- One block closes each end of a table axis and stops the table if it overruns.
- Datum: deck surface, on the axis's centre line, at the block's outer face.
- Deck: M4 threads 10 mm inward, 31 mm either side of centre. At the front the deck ends 3 mm short of the block's outer face; the rest of the block lies over the console, whose top is nominally level with the deck.
- Buffer: 12 mm in diameter, M4 stud 6 mm long, on the inner face 20 mm inward. Its axis is 19 mm up and 20 mm off centre, clear of the belt's tunnel in the saddle.
- Blow on the buffer: up to 1.5 kN, estimated.
- End cap on the outer face: M4, 9 mm up, ±38.
- Side strips, inner faces at ±47: M3, 6 mm up, 16 mm inward.
- Lid above: underside 26 mm up in the middle, but its side walls, inner faces at ±48, come down to 18.5 mm, and its inner corners hold screw bosses from ±43 outward, which come down to 21.5 mm.
- 800 a year.

The blow tries to tip the block over its outer edge, or at the front over the deck's edge. 1.5 kN at 19 mm gives 28.5 N m; with the screws 10 mm from the one edge and 7 mm from the other, each M4 carries about 1.4 kN at the rear and 2.0 kN at the front. As the blow is off centre, shear adds up to 1.2 kN on one of them. An M4 bears both, so two screws do.

The block is 20 x 94 mm, sawn from 6061 flat bar. Its middle, 52 wide, stands 25 high to back the whole buffer, whose top edge is also at 25. That leaves 1 mm under the lid. The shoulders are milled down to 18, which clears the lid's screw bosses by 3.5 mm and leaves room for the screw heads. The lid's side walls hang 1 mm outside the block's ends.

The buffer's thread is 7 deep for its 6 mm stud. The cap's and strips' threads are blind, 8 and 7 deep, and are drilled in a jig. The part is short enough to tumble, which breaks all its edges at once.

The part in FreeCAD (millimetres):

```python
"""Y end block. Holds the cap and the side strips to the deck, and carries a buffer on its raised middle; x = 0 is its outer face, and z = 0 lies 3 mm below the deck's surface"""

import FreeCAD as App
import Part
from FreeCAD import Vector

RIGHT = Vector(1, 0, 0)
LEFT = Vector(-1, 0, 0)
UP = Vector(0, 0, 1)
SIDES = (-1, 1)
PITCH = {2: 0.4, 3: 0.5, 4: 0.7, 5: 0.8, 6: 1, 8: 1.25}
CLEARANCE = {2: 2.4, 3: 3.4, 4: 4.5, 5: 5.5, 6: 6.6, 8: 9}
DECK_T = 10
BED_T = 7
BUFFER_STUD_L = 6
DECK_W = DECK_T - BED_T
Y_COVER_W = 100
Y_CAP_SCREW = (38, 12)
Y_STRIP_T = 3
Y_STRIP_H = 12
Y_STRIP_SCREW_IN = 16
END_BLOCK, END_BLOCK_SCREW_V, END_STOP_W, END_STOP_H = (20, Y_COVER_W - 2 * Y_STRIP_T, 18), 31, 52, 25
Y_BUFFER_AT = (20, 22)


def about(size, middle=0):
    """The two ends of a size that lies about its middle."""
    return middle - size / 2, middle + size / 2


def at_x(x, points):
    return [Vector(x, y, z) for y, z in points]


def at_z(z, points):
    return [Vector(x, y, z) for x, y in points]


def block(xs, ys, zs):
    return Part.makeBox(xs[1] - xs[0], ys[1] - ys[0], zs[1] - zs[0], Vector(xs[0], ys[0], zs[0]))


def drill(shape, points, way, d, depth):
    for point in points:
        shape = shape.cut(Part.makeCylinder(d / 2, depth, point, way))
    return shape


def clear(shape, points, way, size, depth):
    return drill(shape, points, way, CLEARANCE[size], depth)


def tap_blind(shape, points, way, size, depth):
    pitch = PITCH[size]
    shape = drill(shape, points, way, size, depth)
    return drill(shape, points, way, size - pitch, depth + 2 * pitch)


def both_sides(point):
    return [(side * point[0], point[1]) for side in SIDES]


length, width, height = END_BLOCK
end = block((-length, 0), about(width), (DECK_W, DECK_W + height))
end = end.fuse(block((-length, 0), about(END_STOP_W), (DECK_W + height, DECK_W + END_STOP_H))).removeSplitter()
end = tap_blind(end, [Vector(-length, *Y_BUFFER_AT)], RIGHT, 4, BUFFER_STUD_L + 1)
end = clear(end, at_z(DECK_W, [(-length / 2, side * END_BLOCK_SCREW_V) for side in SIDES]), UP, 4, height)
end = tap_blind(end, at_x(0, both_sides(Y_CAP_SCREW)), LEFT, 4, 8)
for side in SIDES:
    end = tap_blind(end, [Vector(-Y_STRIP_SCREW_IN, side * width / 2, DECK_W + Y_STRIP_H / 2)], Vector(0, -side, 0), 3, 7)

result = end
Part.show(result)
```
